- The fingers wrap this body of a laboratory pipette, at most 25 mm wide. x runs forward from the main axis; heights start at its foot.
- Frame and tip cone, joined by an M14 thread, clamp it between 17 mm faces at 10.5 and 12.5 mm.
- The frame must not turn. Its deck at 54.5–56.5 mm has a 9 mm back radius on the axis and a 7.2 mm front radius about x = 11.5.
- An ejector rod with a 3.6 mm head slides at x = 11. Its sleeve, 17.5 mm across with a lug to x = 13.6, slides inside the foot.
- From 36 mm up, a head closes the front beyond x = 15.5 (13.5 at 38 mm, by its lower edge) and, from 89 mm, a slope up to 108 mm behind. Tongues snap in at 52 and 82 mm; a 9 mm claw, 10.35 mm behind the axis, lifts with 49 N at 104.2 mm.
- A screwdriver enters sideways at 35.5 mm, from +y at x = 1, where the frame has its hole. A silicone plug closes the port.
- Steam at 121 °C, ethanol; 50,000 a year.

The handle must hold the works, key the frame and resist the claw, and still open at the front.

- **Material and process:** injection-moulded PP bears the steam and ethanol, and gives a little at the snaps.
- **Grip:** a back of 11 mm radius makes it 22 mm wide. The wall thins from 2.3 mm at the floor to 1.55 mm at 96 mm, which gives the upper core 0.5° of draft.
- **Floor:** it is 2 mm thick, with a 14.2 mm hole for the thread and a 3.84 mm hole for the rod's head.
- **Key:** the inside follows the deck's oval, with 0.1 mm of clearance at the back, so the frame cannot turn.
- **Front edges:** the side walls curve inward towards the opening. That gives the tongues about 0.4 mm to catch behind, without added hooks.
- **Claw recess:** the claw bears on about 7 mm², so 49 N / 7 mm² = 7 MPa. The recess undercuts the upper core by 0.9 mm, so a lifter in that core must form it.
- **Side port:** 3.6 mm, for the screwdriver.

Two label fields and a notch in the foot are moulded in.

The part in build123d (millimetres):

```python
"""Handle."""

from math import acos, cos, sin
from build123d import *

BACK_R, LOW_FRONT, HIGH_FRONT = 11, (5.6, 10.2), (11.5, 9.5)
STEP = [(33.5, 0), (36, 0.07), (39, 0.35), (42, 0.68), (45, 0.93), (48, 1)]  # height, share of the step
FLARE = [(96, 0), (101, -0.15), (105, -0.7), (109, -1.9)]  # height, shift of the back
GRIP_TOP, FLOOR, FLOOR_T = 109, 10.5, 2
SEAM_X = 15.5
SEAM = [(17, 35), (13.5, 38), (SEAM_X, 44), (SEAM_X, 89), (-14.5, 109.6)]
LABEL_X, LABEL_Y, LABEL_W, LABEL_L, NAIL_W = 1, BACK_R - 0.5, 6, 45, 3.5
PORT_H, PORT_D = 35.5, 3.6  # calibration port
CLAW_W = 9
CLAW_LOW = 102.6
CLAW_TOP = 104.2
CLAW_R = 10.35
THREAD_D = 14
BARB_D = 3.6
ROD_FOOT = (11, 0)
UP = (Align.CENTER, Align.CENTER, Align.MIN)


def level(h):
    return Plane.XY.offset(h)


def oval(back_r, x, front_r, back_x=0):
    """A circle at back_x and one at x, with their tangents."""
    a = acos((back_r - front_r) / (x - back_x))
    back, front = (back_x + back_r * cos(a), back_r * sin(a)), (x + front_r * cos(a), front_r * sin(a))
    with BuildSketch() as section:
        with BuildLine():
            ThreePointArc(back, (back_x - back_r, 0), (back[0], -back[1]))
            Line((back[0], -back[1]), (front[0], -front[1]))
            ThreePointArc((front[0], -front[1]), (x + front_r, 0), front)
            Line(front, back)
        make_face()
    return section.face()


def sector(inner, outer, start, end):
    with BuildSketch() as band:
        with BuildLine():
            arcs = [CenterArc((0, 0), r, start, end - start) for r in (inner, outer)]
            for t in (0, 1):
                Line(arcs[0] @ t, arcs[1] @ t)
        make_face()
    return band.face()


def grip_section(h, share, wall=0):
    x, r = (low + share * (high - low) for low, high in zip(LOW_FRONT, HIGH_FRONT))
    return level(h) * oval(BACK_R - wall, x, r - wall)


def grip(wall=0, top=GRIP_TOP):
    """The flowing body that handle and head share."""
    with BuildPart() as body:
        loft([grip_section(h, share, wall) for h, share in STEP])
        extrude(grip_section(*STEP[0], wall), STEP[0][0], dir=(0, 0, -1))
        extrude(grip_section(*STEP[-1], wall), top - STEP[-1][0], dir=(0, 0, 1))
    return body.part


def handle_wall(h):
    return 2.3 - 0.009 * (h - FLOOR - FLOOR_T)


def handle_room():
    rows = [(FLOOR + FLOOR_T, 0), (36, 0), (47, 1), (GRIP_TOP + 1, 1)]
    return Solid.make_loft([grip_section(h, share, handle_wall(h)).outer_wire() for h, share in rows], ruled=True)


def handle_foot():
    """The room under the floor, in which the ejector sleeve slides."""
    return Solid.make_loft([grip_section(h, 0, wall).outer_wire() for h, wall in ((0, 1.85), (FLOOR, 1.95))])


def white_side():
    """All that lies behind and below the seam between handle and head."""
    with BuildPart() as side:
        with BuildSketch(Plane.XZ) as outline:
            Polygon((SEAM[-1][0], -1), (SEAM[0][0], -1), *SEAM, align=None)
            fillet(outline.vertices().sort_by_distance((*SEAM[3], 0))[0], 9)
        extrude(amount=BACK_R + 1, both=True)
    return side.part


def back_band(inner, outer, width):
    """The part of a ring that lies at the back, cut to a width."""
    with BuildSketch() as band:
        add(sector(inner, outer, 110, 250))
        Rectangle(30, width, mode=Mode.INTERSECT)
    return band.face()


def claw_nose(gap=0):
    """The nose by which the head hooks under a ledge in the back of the handle."""
    return Solid.extrude(level(CLAW_LOW - 3 * gap) * back_band(7, CLAW_R + gap, CLAW_W + 3 * gap), (0, 0, CLAW_TOP - CLAW_LOW + 4 * gap))


with BuildPart() as handle:
    add(grip(top=FLARE[0][0]))
    loft([level(h) * oval(BACK_R, *HIGH_FRONT, shift) for h, shift in FLARE])
    add(white_side(), mode=Mode.INTERSECT)
    add(handle_room(), mode=Mode.SUBTRACT)
    add(handle_foot(), mode=Mode.SUBTRACT)
    add(claw_nose(0.1), mode=Mode.SUBTRACT)
    with BuildSketch(level(FLOOR)):  # holes for the cone and the ejector rod
        Circle(THREAD_D / 2 + 0.1)
        with Locations(ROD_FOOT):
            Circle(BARB_D / 2 + 0.12)
    extrude(amount=FLOOR_T, mode=Mode.SUBTRACT)
    with Locations((*ROD_FOOT, FLOOR + FLOOR_T - 0.6)):  # lead-in for the rod
        Cone(BARB_D / 2 + 0.12, BARB_D / 2 + 0.6, 0.6, align=UP, mode=Mode.SUBTRACT)
    with BuildSketch(Plane.XZ), Locations((LABEL_X, 0)):  # notch in the foot
        Trapezoid(15, 3, 45)
    extrude(amount=BACK_R + 1, both=True, mode=Mode.SUBTRACT)
    for side in (1, -1):  # label fields, each with a nail recess at its top
        with BuildSketch(Plane.XZ.offset(side * LABEL_Y)), Locations((LABEL_X, LABEL_L / 2)):
            RectangleRounded(LABEL_W, LABEL_L, 0.8)
        extrude(amount=side, mode=Mode.SUBTRACT)
        with BuildSketch(Plane.XZ.offset(side * (LABEL_Y - 0.5))), Locations((LABEL_X, LABEL_L - LABEL_W / 2)):
            RectangleRounded(NAIL_W, NAIL_W, 0.6)
        extrude(amount=side, mode=Mode.SUBTRACT)
    with BuildSketch(Plane.XZ), Locations((LABEL_X, PORT_H)):
        Circle(PORT_D / 2)
    extrude(amount=-BACK_R - 1, mode=Mode.SUBTRACT)

result = handle.part
```
